A steel cabinet door turns on two of these, one at the top and one at the bottom. They are put in and taken out from inside the door with a hand tool, as the door may be rehung on its other side.

Along the axis, from the inner end of the rivet nut in the door's flange:
- M5 thread from 0 to 6.5, then a 5.6 bore to 10.3.
- A nylon bearing in the frame, bore 4.2: from 10.3 to 14.1 at the bottom, from 11.1 to 14.9 at the top. Beyond it there is free room to 24.
- On the inner side, the door's sheet leaves a radius of 5.2.

The door weighs about 11 N and rests on the bearing's flange. Held against its stop with 10 N at the free edge, it puts about 160 N sideways on each pin. It must not work loose. Indoor air; 20,000 a year.

One pin has to suit both bearings, so its plain 4 mm end keeps full diameter to 16.5, past the upper bearing's end at 14.9. It then tapers to 3.2 at 18 to find the bore. At 4 mm it also passes through the M5 thread and turns in the 4.2 bearing with 0.2 play.

The M5 thread runs from 1.2 to 9. Between thread and head is a 4 mm neck, so the head pulls up tight against the nut and the pin stays put while the door turns. The head is 9 across, inside the 5.2 radius, and 2.8 high, with a 3 mm hexagon socket.

At the top the load acts about 6.5 mm beyond the nut's thread: 160 x 6.5 / 6.3 = 165 MPa on a 4 mm section.

Cold heading suits 20,000 a year: the head and socket are upset in C10C wire, thread and neck are rolled, and the pin is zinc plated.

The model, in build123d:

```python
"""Hinge pin. Its head seats on z = 0, the rivet nut's inner end; the shank runs toward -z."""

from build123d import *

PIN_D, PIN_LENGTH, PIN_HEAD_D, PIN_HEAD_H, PIN_HEAD_R = 4, 18, 9, 2.8, 1.5
PIN_TIP_D, PIN_TIP_L, PIN_SOCKET, PIN_SOCKET_H = 3.2, 1.5, 3, 1.6
PIN_THREAD = 5
PIN_THREAD_L = 9
PIN_NECK = 1.2
ABOVE = (Align.CENTER, Align.CENTER, Align.MIN)
BELOW = (Align.CENTER, Align.CENTER, Align.MAX)

# A neck lets the head screw tight against the rivet nut; the plain end turns in the nylon bearing
with BuildPart() as pin:
    Cylinder(PIN_HEAD_D / 2, PIN_HEAD_H, align=ABOVE)
    fillet(pin.edges().sort_by(Axis.Z)[-1], PIN_HEAD_R)
    with Locations((0, 0, -PIN_NECK)):
        Cylinder(PIN_THREAD / 2, PIN_THREAD_L - PIN_NECK, align=BELOW)
    Cylinder(PIN_D / 2, PIN_LENGTH - PIN_TIP_L, align=BELOW)
    with Locations((0, 0, -PIN_LENGTH)):
        Cone(PIN_TIP_D / 2, PIN_D / 2, PIN_TIP_L, align=ABOVE)
    with BuildSketch(Plane.XY.offset(PIN_HEAD_H)):
        RegularPolygon(PIN_SOCKET / 2, 6, major_radius=False)
    extrude(amount=-PIN_SOCKET_H, mode=Mode.SUBTRACT)

result = pin.part
```
